Two upper arms of a camera lift hinge on the camera's carrier, one each side, on a common pin. From the middle outward on both sides:

- the carrier's lugs, reamed 8 mm, from 23 to 31;
- the arms, with bronze bushes bored 8 mm, collar face at 31.2 and outer face at 38.7;
- between the lugs, a plastic tube, bore 8.2, that carries two springs.

The pin goes in from one side through lugs and tube, before the arms are slipped on over its ends. An M4 set screw in one lug then bears on it. The arms swing through 62°, must turn freely and can't be allowed to come off. They should come away with a hex key. If the lens catches as the lift starts, each arm pulls with about 1,000 N. It all gets wet with sewage. 200 a year.

Because the pin has to slide through everything from one side, it can have no head or shoulder. I saw it from 8 mm bright bar of 303 stainless and grind it to 7.96 mm, which slides in the lugs and runs in the bushes.

It is 77.8 mm long, so each end stands 0.2 mm proud of its arm. A washer screwed hard against the end then keeps the arm on and still leaves it free to turn. Each arm has only 0.4 mm of end play, so the pin must be centred, with 7.9 mm standing out of each lug, before the set screw is tightened. Both ends are tapped M4, 12.5 mm deep, for those screws. They must go in with medium-strength thread locker, because the swinging arms rub on the washers and could work them loose; a hex key still undoes them. Circlip grooves would also hold the arms, but they'd need pliers.

The worst section is at the lug's face, where the tapped hole also runs. An arm's 1,000 N acts 4.7 mm further out: 4.7 N m over a section modulus of 46 mm³ is about 100 MPa, around half of the steel's yield.

The part in CadQuery (millimetres):

```python
"""Cross pin."""

import math
import cadquery as cq

PITCH = 0.7  # ISO 261 coarse
LINK_Y = 32.7
LINK_T = 6

d, depth = 4, 12.5
core = d - PITCH
drilled = depth + 2 * PITCH
point = core / 2 * math.tan(math.radians(20))

end = LINK_Y + LINK_T + 0.2
pin = cq.Workplane("XY").circle(7.96 / 2).extrude(end, both=True)

# Tapped hole, drilled two pitches deeper than the tap
drill = (
    cq.Workplane("XZ", origin=(0, 0, end))
    .polyline([
        (0, 0),
        (d / 2, 0),
        (d / 2, -depth),
        (core / 2, -depth),
        (core / 2, -drilled),
        (0, -drilled - point),
    ])
    .close()
    .revolve(360, (0, 0), (0, 1))
)

result = pin.cut(drill).cut(drill.mirror("XY"))
```
